- Moving table of a linear-motor axis. One carries a tool head, another a tray feeder.
- Datum: the table's own centre, heights from the bed's back.
- Two rails, inner faces at y = ±35, tops at 37 mm.
- Four ball blocks, 50 long and 12 high, centred at x = ±65, with tops at 35 mm and inner sides at y = ±20. M3 screws come from below at ±12 mm along each block, y = ±27.
- Magnet plate, 180 x 38 x 8 mm, with M3 threads at x = ±21.5 and ±64.5, y = 7 and -15. It must run 1 mm above windings whose top is at 22 mm.
- Loads are fixed by M4 on a 43 x 25 mm grid, 5 x 3. The head also needs two 3 mm pins at x = 64.5, y = ±25.
- Drive force 120 N. End stops meet its end faces between 29 and 41 mm.
- 80 a year.

One table has to serve both axes, so it gets the full thread grid and the pin holes every time. It is milled from 6061-T6 and anodised, 204 mm long.

The heights decide the section. The blocks end at 35 mm, while the magnets, 8 mm thick, must end at 23 mm, so their seat lies at 31 mm. A rib 4 mm deep under the 10 mm table gives that seat. The rib is 40 mm wide, and its flanks locate the ball blocks' inner sides.

The table dips 2 mm below the tops of the rails, so its width is 68 mm, which leaves 1 mm on each side.

The block threads are M3, 6 mm deep from below, and stay blind. The magnet screws come from above in counterbores, so nothing stands proud under a load. The two pin holes are bored 0.02 mm under size, to hold their pins when the head is taken off.

The part in build123d (millimetres):

```python
"""Slide."""

from functools import cache
from build123d import *

UP = (0, 0, 1)
DOWN = (0, 0, -1)
RIGHT = (1, 0, 0)
AFT = (0, 1, 0)
HANGING = (Align.CENTER, Align.CENTER, Align.MAX)
PITCH = {3: 0.5, 4: 0.7, 5: 0.8, 6: 1, 10: 1, 16: 1.5}
CLEAR = {3: 3.4, 4: 4.5, 5: 5.5, 6: 6.6}
SINK = {3: (6.5, 3.4), 4: (8, 4.4), 5: (10, 5.4)}
TIGHT = -0.02
LEAD_IN = 0.4


def grid(xs, ys):
    return [(x, y) for x in xs for y in ys]


def row(count, pitch, middle=0):
    return [middle + (k - (count - 1) / 2) * pitch for k in range(count)]


def at_z(points, z):
    return [(x, y, z) for x, y in points]


SLIDE_L, SLIDE_W, SLIDE_Z, SLIDE_T, RIB_W, RIB_T = 204, 68, 35, 10, 40, 4
SLIDE_TOP = SLIDE_Z + SLIDE_T
TABLE_X, TABLE_Y = row(5, 43), row(3, 25)
TABLE_DOWELS = grid([sum(TABLE_X[3:]) / 2], TABLE_Y[::2])
BLOCK_X = 65
BLOCK_HOLES = grid(row(2, 24), [27])
MAGNET_HOLES = grid(row(4, 43), (7, -15))
HEAD_DOWEL = (3, 10)


def facing(points, way):
    """Places at the points, their z along way."""
    return [Plane(origin=p, x_dir=RIGHT if way[0] == 0 else AFT, z_dir=way).location for p in points]


def bore(points, way, d, depth):
    """Round holes into the face that looks along way."""
    with Locations(*facing(points, way)):
        Cylinder(d / 2, depth, align=HANGING, mode=Mode.SUBTRACT)


def tap(points, way, m, depth):
    """Blind threads, drilled three pitches deeper."""
    bore(points, way, m, depth)
    bore(points, way, m - PITCH[m], depth + 3 * PITCH[m])


def counterbore(points, way, m, through, sink=None):
    bore(points, way, CLEAR[m], through)
    bore(points, way, SINK[m][0], sink or SINK[m][1])


def seat(points, way, d, depth):
    """Fitting bores with a lead-in."""
    bore(points, way, d, depth)
    with Locations(*facing(points, way)):
        Cone(d / 2, d / 2 + LEAD_IN, LEAD_IN, align=HANGING, mode=Mode.SUBTRACT)


def field(xs, ys, r=0, mode=Mode.ADD):
    """A rectangle of a sketch between two xs and two ys, its corners rounded by r."""
    with Locations((sum(xs) / 2, sum(ys) / 2)):
        if r:
            RectangleRounded(xs[1] - xs[0], ys[1] - ys[0], r, mode=mode)
        else:
            Rectangle(xs[1] - xs[0], ys[1] - ys[0], mode=mode)


def span(size, middle=0):
    return middle - size / 2, middle + size / 2


@cache
def make_slide():
    """Table with a grid of threads; its rib carries the magnets and locates the ball blocks."""
    with BuildPart() as slide:
        with BuildSketch(Plane.YZ):
            field(span(SLIDE_W), (SLIDE_Z, SLIDE_TOP))
            field(span(RIB_W), (SLIDE_Z - RIB_T, SLIDE_Z))
        extrude(amount=SLIDE_L / 2, both=True)
        bore(at_z(grid(TABLE_X, TABLE_Y), SLIDE_TOP), UP, 4, SLIDE_T + RIB_T)
        counterbore(at_z(MAGNET_HOLES, SLIDE_TOP), UP, 3, SLIDE_T + RIB_T)
        tap(at_z(block_screw_spots(), SLIDE_Z), DOWN, 3, 6)
        seat(at_z(TABLE_DOWELS, SLIDE_TOP), UP, HEAD_DOWEL[0] + TIGHT, SLIDE_T)
    return slide.part


def block_screw_spots():
    return [(x + dx, s * y) for s in (1, -1) for x in (-BLOCK_X, BLOCK_X) for dx, y in BLOCK_HOLES]


result = make_slide()
```
